Design the inner ring of a tapered roller bearing, pressed onto a 47.625 mm pinion seat (31 mm long, 0.02 to 0.06 mm interference) against a shim face, the datum, with a 2.5 mm fillet in the corner. Eighteen rollers touch it 6.9 to 23.4 mm from the datum on a cone of 16° half angle with its apex on the axis at 120.1 mm; their axes lie at 19° through that apex, their flat small ends are 99.8 mm along them, their large ends are spheres of 110 mm radius centred 8.48 mm along them, and their corners are 0.7 mm. Each presses with 4.8 kN and pushes towards the datum with 0.5 kN; before fitting, it must stop them sliding off, though with the cage central they lift 0.6 mm (1.1 mm during loading), and clear the cage's 60.4 mm flange bore; 300,000 a year, in gear oil.

The ring rolls, slides and holds, so it is 100Cr6 at 61 HRC: forged, turned, hardened and ground.

- **Large rib.** It takes the 0.5 kN push. Its face is 2.5 mm high and angled so that the spheres touch it 1.2 mm above the raceway, clear of their 0.7 mm corners. A relief at its root lets the grinding wheel run out.
- **Small rib.** At 57.4 mm diameter, a roller must lift 1.05 mm to pass: possible during loading, impossible with the 0.6 mm that a central cage allows. It stays 1.5 mm inside the flange's bore radius.
- **Raceway.** It is crowned by 6 microns. The undercut at its small end leaves about 3.6 mm of steel over the bore.
- **Bore corner.** Cut back 2.8 mm radially and 4 mm axially, it clears the 2.5 mm fillet.

The ring is 28 mm wide and ends with the small rib.

The model, in FreeCAD:

```python
"""Cone: the inner ring.

Height 0 is the back face of the cup, the outer ring. The datum, the shim face, is at height 31, and the brief's distances run down from it.
"""

from math import cos, radians, sin, sqrt, tan
import FreeCAD as App
import Part
from FreeCAD import Vector

BORE_D = 47.625  # 1 7/8 in pinion seat, ABMA 19.2 inch series
WIDTH = 31  # from the cup's back face to the cone's
CONE_WIDTH = 28
CUP_ANGLE = 22
CONE_ANGLE = 16
CUP_SMALL_D = 72  # the raceway at the back face
CROWN = 0.006  # each raceway and each roller falls away toward its ends, so that no edge bears
RIB_D, RIB_WIDTH, RIB_EDGE_R = 73, 5.7, 0.6
RIB_ANGLE = 16.4  # the guiding face, which the rollers' ends touch 1.2 above the raceway
RIB_HEIGHT = 2.5
RELIEF_WIDTH, RELIEF_HEIGHT = 0.75, 0.65  # wheel run-out in the raceway and the large rib, behind the rollers' corners
RELIEF_ANGLE, RELIEF_R = 35, 0.4
SMALL_RIB_D = 57.4
SMALL_RIB_GAP = 0.3  # taken off the small ends' distance from the apex; leaves about 0.4 to the rollers
SMALL_RIB_R, SMALL_RIB_EDGE_R = 0.6, 0.2
UNDERCUT_WIDTH, UNDERCUT_DEPTH, UNDERCUT_R = 1, 0.5, 0.6  # wheel run-out at the small rib
BORE_CORNER_WIDTH, BORE_CORNER_DEPTH = 2.8, 4  # clears the fillet under the pinion head
BORE_CORNER_ANGLE, BORE_CORNER_R = 22, 3
BORE_FRONT_R = 1
ROLLER_D = 12.4
ROLLER_LENGTH = 18.5
ROLLER_END_R = 110  # the sphere that slides on the rib
AXIS_ANGLE = (CUP_ANGLE + CONE_ANGLE) / 2
TAPER = (CUP_ANGLE - CONE_ANGLE) / 2
APEX_Z = -CUP_SMALL_D / 2 / tan(radians(CUP_ANGLE))
CONE_FRONT = WIDTH - CONE_WIDTH
LARGE_END = ROLLER_D / 2 / tan(radians(TAPER))
SMALL_END = LARGE_END - ROLLER_LENGTH
END_CENTRE = LARGE_END - sqrt(ROLLER_END_R**2 - ROLLER_D**2 / 4)
RIB_FACE = END_CENTRE * cos(radians(AXIS_ANGLE - RIB_ANGLE)) + ROLLER_END_R


def ray(angle, along, out=0):
    """Radius and height of a point along a line from the apex, and out from that line."""
    a = radians(angle)
    return along * sin(a) + out * cos(a), APEX_Z + along * cos(a) - out * sin(a)


def rounded(corners, crown):
    """A polygon through (x, z) or (x, z, corner radius). Its closing side bulges by crown."""
    plain = [Vector(corner[0], 0, corner[1]) for corner in corners]
    edges = []
    start = plain[0]
    for i in range(1, len(corners)):
        point = plain[i]
        if len(corners[i]) == 3:
            radius = corners[i][2]
            back = (plain[i - 1] - point).normalize()
            ahead = (plain[i + 1] - point).normalize()
            half = back.getAngle(ahead) / 2
            first = point + back * (radius / tan(half))
            middle = point + (back + ahead).normalize() * (radius / sin(half) - radius)
            last = point + ahead * (radius / tan(half))
            edges.append(Part.LineSegment(start, first).toShape())
            edges.append(Part.Arc(first, middle, last).toShape())
            start = last
        else:
            edges.append(Part.LineSegment(start, point).toShape())
            start = point
    chord = plain[0] - start
    bulge = Vector(chord.z, 0, -chord.x).normalize() * crown
    edges.append(Part.Arc(start, (start + plain[0]) * 0.5 + bulge, plain[0]).toShape())
    return Part.Face(Part.Wire(edges))


def on_rib(height):
    """The point of the large rib's guiding face at a height above the raceway."""
    return ray(RIB_ANGLE, RIB_FACE, height - RIB_FACE * tan(radians(RIB_ANGLE - CONE_ANGLE)))


def cone_section():
    small_rib = SMALL_END - SMALL_RIB_GAP
    small_rib_height = (SMALL_RIB_D / 2 - ray(CONE_ANGLE, small_rib)[0]) / cos(radians(CONE_ANGLE))
    relief_r, relief_z = ray(CONE_ANGLE, RIB_FACE - RELIEF_WIDTH, -CROWN)
    lip_r, lip_z = on_rib(RELIEF_HEIGHT)
    lead = tan(radians(BORE_CORNER_ANGLE))
    rise = (BORE_CORNER_DEPTH - lead * BORE_CORNER_WIDTH) / (1 - lead**2)
    return [
        (relief_r, relief_z),  # relief
        (relief_r, lip_z + (lip_r - relief_r) * tan(radians(RELIEF_ANGLE)), RELIEF_R),
        (lip_r, lip_z),  # guiding face
        on_rib(RIB_HEIGHT),
        (RIB_D / 2, WIDTH - RIB_WIDTH),  # large rib
        (RIB_D / 2, WIDTH, RIB_EDGE_R),  # back face
        (BORE_D / 2 + BORE_CORNER_WIDTH, WIDTH),
        (BORE_D / 2 + lead * rise, WIDTH - BORE_CORNER_DEPTH + rise, BORE_CORNER_R),
        (BORE_D / 2, WIDTH - BORE_CORNER_DEPTH),  # pinion seat
        (BORE_D / 2, CONE_FRONT, BORE_FRONT_R),  # front face
        (SMALL_RIB_D / 2, CONE_FRONT, SMALL_RIB_R),  # small rib
        (*ray(CONE_ANGLE, small_rib, small_rib_height), SMALL_RIB_EDGE_R),
        (*ray(CONE_ANGLE, small_rib, -UNDERCUT_DEPTH), UNDERCUT_R),
        ray(CONE_ANGLE, small_rib + UNDERCUT_WIDTH, -CROWN),  # raceway
    ]


cone = rounded(cone_section(), CROWN).revolve(Vector(0, 0, 0), Vector(0, 0, 1), 360)

result = cone
Part.show(result)
```
